- Case of a sprung foot that senses the ground, at the end of a walking robot's shin.
- Datum: end face of the shin's collar; lengths run toward the foot.
- Collar: 80 mm outside, 66 mm bore, four M4 threads on a 73.4 mm circle. A sensor disc in the bore, 3 mm behind the face, must be held down.
- Plunger: 19.8 mm stem. Its 50 mm shoulder, with the edge broken by 0.4 mm, rests at 85 mm under load, and it moves out 4 mm.
- Upper guide: 61.7 mm disc, sweeping 8 to 17 mm. Its 26 mm hub must be stopped at 59 mm.
- Lower guide: bush for a 24 mm hole, 8 mm long, with a 38 mm flange on the foot side; a 34 mm spring bears on it.
- A trim ring of 66.2 mm bore is bonded on from 36 to 54 mm.
- Load: 550 N along, 100 N sideways at 138 mm.
- Wet mix, dust. 30 a year.

Everything here is round and on one axis, so I turn the case from 6061 bar, from both ends, and anodise it. An 80 mm flange, 3 mm thick, takes the four M4 screws. A short spigot behind it centres the case in the collar and presses on the sensor disc.

The body steps from 66 to 52 mm outside. The 62 mm bore guides the piston and leaves a 2 mm wall. An 8 mm web with a 24 mm hole holds the bush, and its upper face, at 59 mm, stops the hub.

Below the web a 47 mm bore houses the spring. The plunger's shoulder lands on the end of this wall. With both edges broken they meet on a ring from 47.8 to 49.2 mm. That is 107 mm², so 550 N gives 5.2 MPa.

Whenever the foot lifts, a 4 mm gap opens here. Left bare it would let in wet mix and dust; grit would hold the shoulder off its seat and wear the bush. So a groove 1 mm deep runs round the 52 mm body, from 60 to 66 mm, where the web backs it, for a rubber gaiter that reaches to the foot. The gaiter needs a fold that gives the 4 mm freely, since a plain sleeve would pull against the spring. I ask the foot's designer for this gaiter, with a tie at each end, and for a groove 1 mm deep and 6 mm wide in the foot's 60 mm cup to seat its other end.

The model, in CadQuery:

```python
"""Ankle. The foot's case; it is unbolted from its collar with plunger, spring and sensor.

z runs toward the foot; the collar's end face, from which the brief measures, is at z = 432.
"""

import cadquery as cq

COLLAR_D = 80
ANKLE_FLOOR = 429
ANKLE_JOINT = 432
ANKLE_STEPS = ((COLLAR_D, 435), (66, 486), (52, 492), (50, 498), (52, 517))  # the 50 is the gaiter's groove, backed by the web
GUIDE_TOP = 491
GUIDE_END = 499
GUIDE_D = 24
ANKLE_END = ANKLE_STEPS[-1][1]
THREAD = {3: (0.5, 3.4), 4: (0.7, 4.5), 5: (0.8, 5.5), 6: (1, 6.6), 8: (1.25, 9), 10: (1.5, 11), 12: (1.75, 13.5)}
EDGE = 0.4


def stepped(start, steps, way):
    """(radius, z) along stepped diameters, each sharp corner broken; way is 1 outside and -1 in a bore."""
    points, z0 = [], start
    for k, (d, z1) in enumerate(steps):
        rises = [way * (d - steps[j][0]) / 2 if 0 <= j < len(steps) else 9 for j in (k - 1, k + 1)]
        c0, c1 = (EDGE if rise > 2 * EDGE else 0 for rise in rises)
        if c0:
            points.append((d / 2 - way * c0, z0))
        points += [(d / 2, z0 + c0), (d / 2, z1 - c1)]
        if c1:
            points.append((d / 2 - way * c1, z1))
        z0 = z1
    return points


(_, FLANGE_END), (ANKLE_D, ANKLE_WAIST), ANKLE_BORE, ANKLE_BOLT_CIRCLE = *ANKLE_STEPS[:2], 62, 73.4

# steps (diameter, up to z) from z = ANKLE_FLOOR
outside = [(ANKLE_D - 0.15, ANKLE_JOINT), *ANKLE_STEPS]
inside = [(ANKLE_BORE, ANKLE_WAIST - 3), (46, GUIDE_TOP), (GUIDE_D, GUIDE_END), (47, ANKLE_END)]

ankle = (
    cq.Workplane("XZ")
    .polyline(stepped(ANKLE_FLOOR, inside, -1)[::-1] + stepped(ANKLE_FLOOR, outside, 1))
    .close()
    .revolve(360, (0, 0, 0), (0, 1, 0))
)

bolt_holes = (
    cq.Workplane("XY", origin=(0, 0, ANKLE_JOINT))
    .polarArray(ANKLE_BOLT_CIRCLE / 2, 45, 360, 4)
    .circle(THREAD[4][1] / 2)
    .extrude(FLANGE_END - ANKLE_JOINT + 1)
)

result = ankle.cut(bolt_holes)
```
